This piece joins the magnet ring of an outer-rotor motor to its shaft. Zero is the face of the shaft bearing's inner ring, which it clamps; plus points outward.

- Shaft: a 12-tooth spline, module 0.4, ground to 4.994 mm, from 0 to 5.5 mm.
- Steel magnet ring: 65.3 mm bore, 67.5 mm outside, ending at 1.1 mm; pressed on.
- 28 magnets, 6 mm wide, inside that ring, ending at -1.6 mm. They need even spacing.
- Fixed coils reach 1.3 mm, and a blob of adhesive on them 1.5 mm. Their core, 61.2 mm across, reaches -1.45 mm. A carrier with an 8.8 mm bore round the axis reaches 1.6 mm.
- Guard bearing: 10 × 15 × 4 mm, from 4.3 to 8.3 mm; only its inner ring turns.
- Sensor magnet: 6 × 2.5 mm, flush at 8.3 mm, replaceable.
- 2.11 N·m, 4,160 rpm, -20 to 65 °C. Keep it light, and let air reach the coils.
- 1,500 a year.

Low inertia and open coils lead to a spoked wheel in 7075-T6, turned from a slug, milled and broached.

Eight spokes, 4 mm wide and 2 mm thick at the hub, pass 0.7 mm above the coils and 0.5 mm above the adhesive. At stall each takes 2.11 / 0.031 / 8 = 8.5 N at the rim, or at most 35 MPa at its root.

The skirt is 65.39 mm across, 0.09 mm over the steel ring. At -20 °C aluminium shrinks 0.03 mm more than steel, so the press still grips. Its edge has 28 notches, 6.1 mm wide and 1 mm deep, which space the magnets. The skirt's 62.4 mm bore clears the coils' core by 0.6 mm.

An 8 mm hub reaches down through the carrier to clamp the bearing, and its broached spline has 0.02 mm of interference. On top, a 10.01 mm spigot takes the guard bearing. An 11 mm collar lifts that bearing 0.3 mm, so its outer ring stays off the turning hub. Two notches beside the sensor magnet's pocket let glue in, and a tool down its side to pry it out.

The part in CadQuery (millimetres):

```python
"""Rotor spider.

z = 0 is the end of its skirt, 2.6 mm below the brief's zero, and +z points outward.
The Z_ stations count from the actuator's output face, 21 mm below the brief's zero.
"""

import math
import cadquery as cq

ROTOR_D, LENGTH = 67.5, 30.5
GRIP = 0.01
SUN_SLIP = 0.006
SPLINE_GRIP = 0.02  # interference on the spline's flanks and tips
MAGNET_PLAY = 0.1
EDGE, LEAD_IN = 0.2, 0.3  # chamfers
MAIN_W = 4  # 6706-2RS
FRONT_BEARINGS = 2  # main bearings at the output end
JOURNAL_D, SUN_BEARING_W = 5, 4  # MR105ZZ
SPIGOT_D, SPIGOT_L = 10, 4  # 6700ZZ; its outer ring goes into the builder's guard
MODULE, PRESSURE_ANGLE, SHIFT = 0.4, 20, 0.3
SUN_TEETH = 12
THINNING = 0.008
FACE_W = 6
FRONT_GAP = 0.2
SPLINE_MINOR_D = 4.4  # the sun's teeth, ground down to the journal, are its spline
PIN_PROUD = 1.2
WASHER_T = 0.5
PLANET_W = 6.9
PLANET_PLAY = 0.1
CARRIER_GAP = PLANET_W + PLANET_PLAY + 2 * WASHER_T
PILOT_L = 1
SHOULDER_L = 6.7
FRONT_SEAT_L = FRONT_BEARINGS * MAIN_W - PILOT_L
TEETH_FROM = FRONT_SEAT_L + FRONT_GAP
FLANGE_T = 1.8
SHEET_T, SHEETS = 0.35, 28
STACK = SHEET_T * SHEETS
POLES = 28
MAGNET_W = 6
MAGNET_L = 10
YOKE_BORE = 65.3
YOKE_GRIP = 0.09
SPOKES, SPOKE_W, WINDOW_INNER_D, WINDOW_OUTER_D, WINDOW_INNER_R, WINDOW_OUTER_R = 8, 4, 18.6, 62, 1.7, 2.5
FLAT_D, STEP_W, STEP_H, TAPER, RIM_EDGE = 33.4, 0.6, 0.15, 2.5, 0.4  # beyond the flat the spokes step down, and then taper by this angle
COLLAR_D, COLLAR_T = 11, 0.3  # under the guard bearing's inner ring
SPOKE_T, SKIRT_BORE, SKIRT_L, HUB_D, HUB_EDGE = 2, 62.4, 3.7, 8, 0.8
POCKET_W, POCKET_DEPTH = MAGNET_W + MAGNET_PLAY, 1  # notches in the skirt that space the magnets
DISC_D = 6
DISC_T = 2.5
DISC_EDGE = 0.3
PRY_D, PRY_PCD, PRY_ANGLE = 2, 6.2, 25  # two notches beside the sensor magnet
Z_BODY = FLANGE_T + PILOT_L
Z_MESH = Z_BODY + TEETH_FROM + FACE_W / 2
Z_CARRIER = Z_MESH + CARRIER_GAP / 2
Z_STATOR = Z_BODY + SHOULDER_L
Z_COILS = Z_STATOR + STACK / 2
Z_TOP = LENGTH - PIN_PROUD
Z_HUB = Z_CARRIER + SUN_BEARING_W
Z_SKIRT = Z_COILS + MAGNET_L / 2 - POCKET_DEPTH
SPIDER_L = Z_TOP - Z_SKIRT  # the spider's own heights count from the end of its skirt
SPIDER_FLAT = SPIDER_L - SPIGOT_L - COLLAR_T
SPIDER_RIM = SPIDER_FLAT - STEP_H - ((ROTOR_D - FLAT_D) / 2 - STEP_W) * math.tan(math.radians(TAPER))
SPIDER_FLOOR, SPIDER_HUB = SPIDER_FLAT - SPOKE_T, Z_HUB - Z_SKIRT
SPIDER_OUTSIDE = [  # skirt, rim, spokes and the 6700 journal
    ((YOKE_BORE + YOKE_GRIP) / 2 - EDGE, 0), ((YOKE_BORE + YOKE_GRIP) / 2, LEAD_IN), ((YOKE_BORE + YOKE_GRIP) / 2, SKIRT_L), (ROTOR_D / 2, SKIRT_L),
    (ROTOR_D / 2, SPIDER_RIM - RIM_EDGE), (ROTOR_D / 2 - RIM_EDGE, SPIDER_RIM), (FLAT_D / 2 + STEP_W, SPIDER_FLAT - STEP_H), (FLAT_D / 2, SPIDER_FLAT),
    (COLLAR_D / 2, SPIDER_FLAT), (COLLAR_D / 2, SPIDER_L - SPIGOT_L),
    ((SPIGOT_D + GRIP) / 2, SPIDER_L - SPIGOT_L), ((SPIGOT_D + GRIP) / 2, SPIDER_L - EDGE), (SPIGOT_D / 2 - EDGE, SPIDER_L)]
SPIDER_UNDERSIDE = [  # the hub's nose clamps the sun bearing's inner ring
    (SKIRT_BORE / 2, 0), (SKIRT_BORE / 2, SPIDER_FLOOR), (HUB_D / 2, SPIDER_FLOOR), (HUB_D / 2, SPIDER_HUB + HUB_EDGE), (HUB_D / 2 - HUB_EDGE, SPIDER_HUB),
    (SPLINE_MINOR_D / 2 + LEAD_IN, SPIDER_HUB), (SPLINE_MINOR_D / 2, SPIDER_HUB + LEAD_IN)]
SPIDER_POCKET = [
    (SPLINE_MINOR_D / 2, SPIDER_L - DISC_T), ((DISC_D + MAGNET_PLAY) / 2, SPIDER_L - DISC_T), ((DISC_D + MAGNET_PLAY) / 2, SPIDER_L - DISC_EDGE),
    ((DISC_D + MAGNET_PLAY) / 2 + DISC_EDGE, SPIDER_L)]


def polar(r, angle):
    return r * math.cos(math.radians(angle)), r * math.sin(math.radians(angle))


def flank(teeth, shift, root_d, tip_d, thinning):
    """Radius and angle, from root to tip, of the involute flank of a tooth that points along +x."""
    alpha, pitch_r = math.radians(PRESSURE_ANGLE), MODULE * teeth / 2
    base_r = pitch_r * math.cos(alpha)
    at_base = (MODULE * (math.pi / 2 + 2 * shift * math.tan(alpha)) - thinning) / (2 * pitch_r) + math.tan(alpha) - alpha
    first, last = (math.sqrt(max((d / 2 / base_r) ** 2 - 1, 0)) for d in (root_d, tip_d))
    rolls = [first + (last - first) * k / 4 for k in range(5)]
    return [(base_r * math.hypot(1, roll), math.degrees(at_base - roll + math.atan(roll))) for roll in rolls]


def gear_outline(teeth, shift, root_d, tip_d, thinning):
    points, pitch = flank(teeth, shift, root_d, tip_d, thinning), 360 / teeth
    (foot_r, foot), (tip_r, tip) = points[0], points[-1]
    outline = cq.Workplane("XY").moveTo(*polar(root_d / 2, -foot))
    for k in range(teeth):
        at = k * pitch
        outline = (
            outline.lineTo(*polar(foot_r, at - foot))
            .spline([polar(r, at - angle) for r, angle in points[1:]], includeCurrent=True)
            .threePointArc(polar(tip_r, at), polar(tip_r, at + tip))
            .spline([polar(r, at + angle) for r, angle in points[-2::-1]], includeCurrent=True)
            .lineTo(*polar(root_d / 2, at + foot))
            .threePointArc(polar(root_d / 2, at + pitch / 2), polar(root_d / 2, at + pitch - foot))
        )
    return outline.close()


SPLINE_SPACES = (SUN_TEETH, SHIFT, SPLINE_MINOR_D, JOURNAL_D - SUN_SLIP - SPLINE_GRIP, THINNING + SPLINE_GRIP)


def window_cutter():
    """The window between the spoke along +x and the next one."""
    inner_r, outer_r, pitch = WINDOW_INNER_D / 2, WINDOW_OUTER_D / 2, 360 / SPOKES
    inner, outer = (math.degrees(math.asin(SPOKE_W / 2 / r)) for r in (inner_r, outer_r))
    middle_r = (inner_r + outer_r) / 2
    return (
        cq.Workplane("XY")
        .moveTo(*polar(inner_r, inner))
        .lineTo(*polar(outer_r, outer))
        .threePointArc(polar(outer_r, pitch / 2), polar(outer_r, pitch - outer))
        .lineTo(*polar(inner_r, pitch - inner))
        .threePointArc(polar(inner_r, pitch / 2), polar(inner_r, inner))
        .close()
        .extrude(SPIDER_FLAT)
        .edges("|Z")
        .filter(lambda e: math.hypot(e.Center().x, e.Center().y) < middle_r)
        .fillet(WINDOW_INNER_R)
        .edges("|Z")
        .filter(lambda e: math.hypot(e.Center().x, e.Center().y) > middle_r)
        .fillet(WINDOW_OUTER_R)
    )


spider = (
    cq.Workplane("XZ")
    .polyline(SPIDER_OUTSIDE + (SPIDER_UNDERSIDE + SPIDER_POCKET)[::-1])
    .close()
    .revolve(360, (0, 0, 0), (0, 1, 0))
)

window = window_cutter()
for k in range(SPOKES):
    spider = spider.cut(window.rotate((0, 0, 0), (0, 0, 1), k * 360 / SPOKES))

pockets = (
    cq.Workplane("XY")
    .polarArray(YOKE_BORE / 2, 180 / POLES, 360, POLES)
    .rect(ROTOR_D - SKIRT_BORE, POCKET_W)
    .extrude(POCKET_DEPTH)
)
spline = gear_outline(*SPLINE_SPACES).extrude(SPIDER_L)
pry_notches = (
    cq.Workplane("XY", origin=(0, 0, SPIDER_L))
    .polarArray(PRY_PCD / 2, PRY_ANGLE, 360, 2)
    .circle(PRY_D / 2)
    .extrude(-DISC_T)
)

result = spider.cut(pockets).cut(spline).cut(pry_notches)
```
